Dust and fine chips settle on the steel band of a pneumatic slide, and this part wipes them off ahead of the moving table. The band is 16 mm wide and greased, and passes at up to 1 m/s. With its top face as height zero, the table's end cover offers a T-shaped pocket, 3 mm deep along the travel: a stem 17.2 mm wide, open at the bottom, and a head 22.2 mm wide between heights 2.85 and 4.75. The flat flange of a plastic presser fills the inner 1.5 mm of that depth and closes the pocket behind the scraper. The part must keep touching the band through small height errors of the table, must not ride up, and should be replaceable without glue. Each slide uses two, so 6,000 a year.

Contact has to survive small height errors, so the wiping edge must be elastic and preloaded. Nitrile rubber stands the grease and is compression moulded.

The lip is drawn 0.3 mm below the band's surface, which gives it that much reserve. It is 0.5 mm thick at the edge and thickens to the full 1.5 mm at 2.15 mm above the band. A blade of full thickness would press harder and drag more. The thin edge lies on the outer face, where the dirt arrives.

The head is 22 mm wide and 2.1 mm high in a pocket 1.9 mm high. The 0.2 mm squeeze keeps the scraper from rising when the lip pushes back. The stem is 17 mm wide and overlaps the band by 0.5 mm on each side.

The outer face is flat, so the mould parts there. No screw or glue is needed, because the presser traps the blade.

CAD program (build123d, mm):

```python
"""Band scraper. Its head is squeezed in the end cover's pocket, so it cannot rise; its blade thins to a lip, which is drawn into the band.
Heights (z) count from the slide's mounting face, so the band's top face lies at z = 47.15; the outer face lies at y = 1.5."""

from build123d import *

barrel_top = 47
band_t = 0.15
band_top = barrel_top + band_t
lip_press = 0.3  # by which every scraper's lip is drawn into what it wipes
tee_stem_w, tee_head_w, tee_z0, tee_z1, tee_t = 17, 22, 50, 51.8, 1.5  # scraper and presser
tee_play, scraper_squeeze, scraper_lip_t, scraper_lip_z = 0.1, 0.2, 0.5, 49.3
Y = Vector(0, 1, 0)


def across(y):
    """The plane of a cross-section at y: x to the right, z up; it faces -y."""
    return Plane.XZ.offset(-y)


def window(a0, a1, b0, b1, mode=Mode.ADD, radius=0):
    """A rectangle between two pairs of edges, in the open sketch."""
    with Locations(((a0 + a1) / 2, (b0 + b1) / 2)):
        if radius:
            RectangleRounded(abs(a1 - a0), abs(b1 - b0), radius, mode=mode)
        else:
            Rectangle(abs(a1 - a0), abs(b1 - b0), mode=mode)


def tee(bottom, top, play=0, head_w=tee_head_w):
    """The outline by which scraper and presser hang in the end cover."""
    with BuildSketch() as outline:
        window(-tee_stem_w / 2 - play, tee_stem_w / 2 + play, bottom, top)
        window(-head_w / 2 - play, head_w / 2 + play, tee_z0, top)
    return outline.sketch


edge = band_top - lip_press
blade = tee(edge, tee_z1 + tee_play + scraper_squeeze)
with BuildPart() as scraper:
    extrude(across(0) * blade, tee_t, dir=Y)
    with BuildSketch(Plane.YZ):
        Polygon((0, edge), (tee_t - scraper_lip_t, edge), (0, scraper_lip_z), align=None)
    extrude(amount=tee_head_w, both=True, mode=Mode.SUBTRACT)

result = scraper.part
```
